We need a bowl-shaped well round the lower half of a milk drum that spins at 10,500 rpm. It must keep spilt milk out of the motor below. Datum: the top face of the motor housing.

- Housing: opening 97 across, widened to 100.4 for the top 3 mm, where an O-ring of 2.5 cord seals. Top face 124 across, itself 161 at its foot. Three 2.9 mm screws at radius 53.5.
- Motor: 1.2 kg, hung from three M4 studs at radius 42, whose seats lie 10 below the datum. Stall torque 0.4 N m.
- Shaft: 20 across. A cap spins with it, 32 across inside, lower edge 12 above the datum.
- Drum: 113 across, underside 10 above the datum.
- Collecting ring: spigot 120.4 across and 4 deep, seated 39 above the datum, pressing down with 140 N.

If the drum is missing or blocked, 80 l/h of milk runs in and must leave at the back, outside the housing. Yearly need: 10,000.

Three openings in one floor matter here: shaft, screws and drain. I mould the well in flame-retardant PC-ABS, 126 across with a 2.5 wall, which leaves at least 3.6 round the drum.

The shaft passes a raised collar, 24 in bore and 16 high. The spinning cap overlaps it by 4, so thrown milk can't enter. The screws sit on seats 2 above the floor, with room for sealing washers.

The drain is 36 wide and level with the floor. As a weir, 22 ml/s stands about 5 deep on it: 1.7 x 0.036 x 0.005^1.5 m³/s. That puts the pool some 2 under the drum. The spout falls 2 degrees and ends at radius 88, outside the housing's 80.5. A slide in the mould forms it.

A spigot 96.4 across carries the O-ring. Bosses 10 deep take melted-in inserts for the studs.

The part in FreeCAD (millimetres):

```python
"""Drum well."""

import math
import FreeCAD as App
import Part
from FreeCAD import Vector

WALL, PLAY = 2.5, 0.3  # mouldings and castings; radial play of the nested spigots
SPIGOT_T = 1.8
WELL_SCREW_AT = 53.5
WELL_SCREW_ANGLE = 30
SCREW_HOLE = 3.3
OPENING_R = 48.5
REBATE_H = 3
WELL_H, WELL_R, SEAM_H, SEAM_R = 39, 63, 3, 60.5
CHIMNEY_R, CHIMNEY_H, CHIMNEY_FOOT, SCREW_SEAT_Z = 12, 16, 10, 4.5
DRAIN_W, DRAIN_H, DRAIN_REACH, DRAIN_FALL, DRAIN_ANGLE = 36, 7, 88, 2, 120  # carries the whole feed off, 2 under the drum and clear of the housing
STUD_AT, STUD_ANGLE, STUD_BOSS_H, INSERT_D = 42, 90, 10, 5


def outline(*points):
    """An upright wire through corners (u, v), or (u, v, fillet radius)."""
    corners = [Vector(p[0], 0, p[1]) for p in points]
    bends = []
    for i, corner in enumerate(corners):
        if len(points[i]) < 3:
            bends.append((corner, corner, corner))
            continue
        radius = points[i][2]
        back = (corners[i - 1] - corner).normalize()
        ahead = (corners[(i + 1) % len(corners)] - corner).normalize()
        half = back.getAngle(ahead) / 2
        inward = (back + ahead).normalize()
        reach = radius / math.tan(half)
        bends.append((corner + back * reach,
                      corner + inward * (radius / math.sin(half) - radius),
                      corner + ahead * reach))
    edges = []
    for i, (start, middle, end) in enumerate(bends):
        edges.append(Part.LineSegment(bends[i - 1][2], start).toShape())
        if len(points[i]) == 3:
            edges.append(Part.Arc(start, middle, end).toShape())
    return Part.Wire(edges)


def three(shape, radius, angle=0):
    turns = [math.radians(angle + i * 120) for i in range(3)]
    return [shape.translated(Vector(radius * math.cos(a), radius * math.sin(a), 0)) for a in turns]


def drain(grow=0):
    """The drain's channel along +x, or grown by a wall the outside of its spout."""
    start, end = SEAM_R - 9, DRAIN_REACH + (0 if grow else WELL_R)
    sections = []
    for x, z in ((start, WALL), (end, WALL - (end - start) * math.tan(math.radians(DRAIN_FALL)))):
        spread = (x - start) * 0.02  # draft along the slide
        half = DRAIN_W / 2 + spread + grow
        section = outline((-half, z - grow, 1 + grow), (half, z - grow, 1 + grow),
                          (half + 0.2, WALL + DRAIN_H + spread, 1), (-half - 0.2, WALL + DRAIN_H + spread, 1))
        sections.append(section.rotated(Vector(0, 0, 0), Vector(0, 0, 1), 90).translated(Vector(x, 0, 0)))
    return Part.makeLoft(sections, True)


def over_spout():
    """The room over the drain spout's side walls, which slope down to its tip."""
    tip = DRAIN_REACH + WELL_R
    side = outline((0, WALL + DRAIN_H + 5), (tip, -6), (tip, WELL_H), (0, WELL_H))
    return Part.Face(side.translated(Vector(0, -DRAIN_W, 0))).extrude(Vector(0, 2 * DRAIN_W, 0))


neck_r, spigot_r = CHIMNEY_R + 2, OPENING_R - PLAY
foot_r = neck_r + CHIMNEY_FOOT - WALL
spout = drain(2).cut(over_spout()).cut(Part.makeCylinder(SEAM_R - 0.2, WELL_H, Vector(0, 0, -WELL_H / 2)))

profile = outline(
    (WELL_R, WELL_H), (WELL_R - WALL, WELL_H, 0.5), (WELL_R - WALL - 0.4, 6, 2), (SEAM_R - 3, WALL, 2), (foot_r, WALL, 3), (neck_r, CHIMNEY_FOOT, 1), (neck_r - 0.2, CHIMNEY_H),
    (CHIMNEY_R, CHIMNEY_H), (CHIMNEY_R + 0.15, CHIMNEY_FOOT - 1.5, 3), (foot_r - 1, 0, 5), (spigot_r - SPIGOT_T, 0), (spigot_r - SPIGOT_T + 0.1, -REBATE_H - 2),
    (spigot_r - 0.4, -REBATE_H - 2), (spigot_r, -REBATE_H), (spigot_r, 0), (SEAM_R, 0), (SEAM_R + 0.1, SEAM_H), (WELL_R - 0.4, SEAM_H, 1),
)
well = Part.Face(profile).revolve(Vector(0, 0, 0), Vector(0, 0, 1), 360)

boss = Part.makeCone(INSERT_D, INSERT_D + 0.2, STUD_BOSS_H, Vector(0, 0, -STUD_BOSS_H))
insert_hole = Part.makeCylinder(INSERT_D / 2, STUD_BOSS_H, Vector(0, 0, -STUD_BOSS_H))
well = well.fuse(three(boss, STUD_AT, STUD_ANGLE - DRAIN_ANGLE))
well = well.cut(three(insert_hole, STUD_AT, STUD_ANGLE - DRAIN_ANGLE))

# seats of the sealing washers, above the drain's sill
seat = Part.makeCone(4, 3.6, SCREW_SEAT_Z)
screw_hole = Part.makeCone(SCREW_HOLE / 2 - 0.05, SCREW_HOLE / 2 + 0.05, SCREW_SEAT_Z)
well = well.fuse(three(seat, WELL_SCREW_AT, WELL_SCREW_ANGLE - DRAIN_ANGLE))
well = well.cut(three(screw_hole, WELL_SCREW_AT, WELL_SCREW_ANGLE - DRAIN_ANGLE))

well = well.fuse(spout).cut(drain())

result = well.removeSplitter()
Part.show(result)
```
